- Closes the lower part of a machine's long side, in front of drives and mains wiring, and lets cooling air in.
- Datum: the machine's middle, at floor level.
- It lies on a flat steel wall with four M5 threads at 865 either side, at heights 190 and 630.
- The wall has an open window behind, 600 wide, from 160 to 620 high.
- The operator columns begin 895 from the middle on both sides. The upper side panel begins at a height of 670.
- Two 140 mm fans in the roof draw the air out.
- Fingers must not get through to the wiring.
- The neighbouring machine stands close, so nothing may project far. The cover comes off only when the line is pulled apart.
- 400 a year.

With a flat wall behind it, this cover needs no bends or frame. It is a plain 2 mm sheet of DC01, laser-cut and powder coated, and only its four button-head screws project.

It measures 1,789 x 559.5 mm. That leaves 0.5 mm to the columns and to the panel above, and the lower edge stays 110 mm off the floor. At about 15 kg one person can still lift it off.

The air comes in through ten slots of 300 x 8 mm, all in front of the wall's window. Together they open 239 cm². The two fan openings have 308 cm², so air enters somewhat faster than it leaves, which I accept to keep the sheet stiff. A slot 8 mm wide keeps a finger out, and its round ends come straight from the laser.

CAD program (CadQuery, mm):

```python
"""Far plinth cover."""

import cadquery as cq

SKIN = 2
SIDE_Y = 445
PANEL_Z = 670
FAR_PLINTH = 895
PLINTH_Z = 110
CLEARANCE = {3: 3.4, 4: 4.5, 5: 5.5, 6: 6.6, 8: 9, 16: 16.5}


def both(half):
    return (-half, half)


def outside():
    """The outer face of the cover, looking along -y into the skin."""
    return cq.Workplane("XZ", origin=(0, SIDE_Y, 0))


def plinth_screws(half):
    return [(x, z) for x in both(half - 30) for z in (190, 630)]


def plinth_cover(half):
    top = PANEL_Z - 0.5
    cover = (
        outside()
        .moveTo(0, (PLINTH_Z + top) / 2)
        .rect(2 * (half - 0.5), top - PLINTH_Z)
        .extrude(SKIN)
        .edges("|Y")
        .edges("<Z")
        .fillet(12)
    )
    screws = outside().pushPoints(plinth_screws(half)).circle(CLEARANCE[5] / 2).extrude(SKIN)
    return cover.cut(screws)


# air inlet
inlet = (
    outside()
    .pushPoints([(0, z + 4) for z in range(300, 520, 24)])
    .slot2D(300, 8)
    .extrude(SKIN)
)

result = plinth_cover(FAR_PLINTH).cut(inlet)
```
